The on-off switch of an underwater cleaner has no opening into the dry space. A magnet outside the wall works a reed switch inside it, and this part carries the magnet. Heights count from the rails that the part slides on.

- Travel: 10 mm, by thumb.
- Above: guides 12.2 mm apart and a ceiling at 2 mm. A slot 5.4 mm wide lets the knob out through a panel whose top is 6.5 mm high. A friction ring of 5 mm bore and 2 mm cord goes round the knob, in a recess under the panel whose roof is at 3.5 mm.
- Below: a closed well, 7.6 mm wide and 17.6 mm long at its floor and slightly wider upward, 32.5 mm deep. The magnet, 4 mm across and 3 mm long, must come within 1 mm of its floor, 3 mm in front of the knob.
- Sand may get into the well and must not jam the part.
- Pool water and sun; 30,000 a year.

Three things in one piece: a plate that slides, a knob above it and a leg below it. The plate is 20 x 11.8 mm and 1.8 mm thick, with 0.2 mm of room to the guides and the ceiling. It does all the guiding. The leg hangs free with 0.6 mm round it, so that sand in the well can't easily jam it.

The leg is 6.4 mm square at its foot and 31.9 mm long, which brings it to 0.6 mm above the well's floor. The magnet is glued into a 4.06 mm hole, 3.2 mm deep, in the foot. With 0.2 mm left below it for sealing compound, it sits 0.8 mm from the floor. A narrower core runs on up the leg and keeps its wall even.

The knob is 5 mm across to suit the ring, and stands about 7 mm above the panel. The plate leaves the ring's 2 mm cord 1.7 mm of height, and this squeeze holds the switch where it is put. Injection moulding in ASA makes the piece in a mould parted through the plate.

The model, in build123d:

```python
"""Slider, at the rear end of its travel. The rails that it slides on are at z = 305.5, and +X is forward."""

import math
from build123d import *

CUT = Mode.SUBTRACT
KNOB_X = -45
KNOB_D = 5
KNOB_Z = 319
RAIL_Z = 305.5
SLIDER_Z = 307.3
SLIDER_X, SLIDER_HALF = (-58.3, -38.3), 5.9  # its plate runs on the rails, between the guides under the panel
LEG_X = -42
LEG_HALF = 3.2
LEG_Z = 273.6
MAGNET = (4, 3)


def tan(degrees):
    return math.tan(math.radians(degrees))


def spot(u, v, level, axis):
    """A point of a sketch that lies square to the axis: (y, z) for x, (x, z) for y, (x, y) for z."""
    return Vector({"x": (level, u, v), "y": (u, level, v), "z": (u, v, level)}[axis])


def oblong(u0, u1, v0, v1, radius=0):
    return [(u0, v0, radius), (u1, v0, radius), (u1, v1, radius), (u0, v1, radius)]


def contour(corners, level=0, axis="z", grow=0):
    """A closed outline through corners (u, v, radius), moved outward by grow."""
    points = [Vector(c[0], c[1]) for c in corners]
    hand = math.copysign(1, sum(a.cross(b).Z for a, b in zip(points, points[1:] + points[:1])))
    bends = []
    for k, (p, corner) in enumerate(zip(points, corners)):
        come, go = (p - points[k - 1]).normalized(), (points[(k + 1) % len(points)] - p).normalized()
        p = p + Vector(come.Y + go.Y, -come.X - go.X) * (hand * grow / (1 + come.dot(go)))
        if len(corner) > 2 and corner[2]:
            radius = max(corner[2] + grow * math.copysign(1, hand * come.cross(go).Z), 0.2)
            half = math.acos(come.dot(go)) / 2
            leg = radius * math.tan(half)
            bend = [p - come * leg, p + (go - come).normalized() * (radius / math.cos(half) - radius), p + go * leg]
        else:
            bend = [p]
        bends.append([spot(q.X, q.Y, level, axis) for q in bend])
    edges = []
    for bend, following in zip(bends, bends[1:] + bends[:1]):
        edges += [Edge.make_three_point_arc(*bend)] if len(bend) > 1 else []
        edges.append(Edge.make_line(bend[-1], following[0]))
    return Wire(edges)


def prism(corners, start, end, draft=0, axis="z", grow=0):
    """The outline drawn from start to end along the axis; it narrows by the draft on the way."""
    first = contour(corners, start, axis, grow)
    if not draft:
        return Solid.extrude(Face(first), spot(0, 0, end - start, axis))
    last = contour(corners, end, axis, grow - tan(draft) * abs(end - start))
    faces = Solid.make_loft([first, last], ruled=True).faces()
    flats = [Face(Wire.make_polygon([e @ 0 for e in f.outer_wire().order_edges()])) if f.geom_type == GeomType.BSPLINE and all(abs(e.length - (e @ 1 - e @ 0).length) < 1e-6 for e in f.edges()) else f for f in faces]
    return Solid(Shell(flats))


def peg(at, d, start, end, draft=0, axis="z"):
    """A round boss or hole, d across at start."""
    plane = Plane(spot(*at, start, axis), z_dir=spot(0, 0, end - start, axis))
    length = abs(end - start)
    return Solid.make_cone(d / 2, d / 2 - tan(draft) * length, length, plane) if draft else Solid.make_cylinder(d / 2, length, plane)


leg = oblong(LEG_X - LEG_HALF, LEG_X + LEG_HALF, -LEG_HALF, LEG_HALF, 1.2)
with BuildPart() as slider:
    add(peg((KNOB_X, 0), KNOB_D, SLIDER_Z, KNOB_Z, 3))
    fillet(slider.faces().sort_by(Axis.Z)[-1].edges(), 1)
    add(prism(oblong(*SLIDER_X, -SLIDER_HALF, SLIDER_HALF, 1), RAIL_Z, SLIDER_Z))
    add(prism(leg, LEG_Z, RAIL_Z, -0.55))
    add([peg((LEG_X, 0), MAGNET[0] + 0.06, LEG_Z, LEG_Z + MAGNET[1] + 0.2), peg((LEG_X, 0), MAGNET[0] - 0.4, LEG_Z, RAIL_Z - 0.5, 0.55)], mode=CUT)

result = slider.part
```
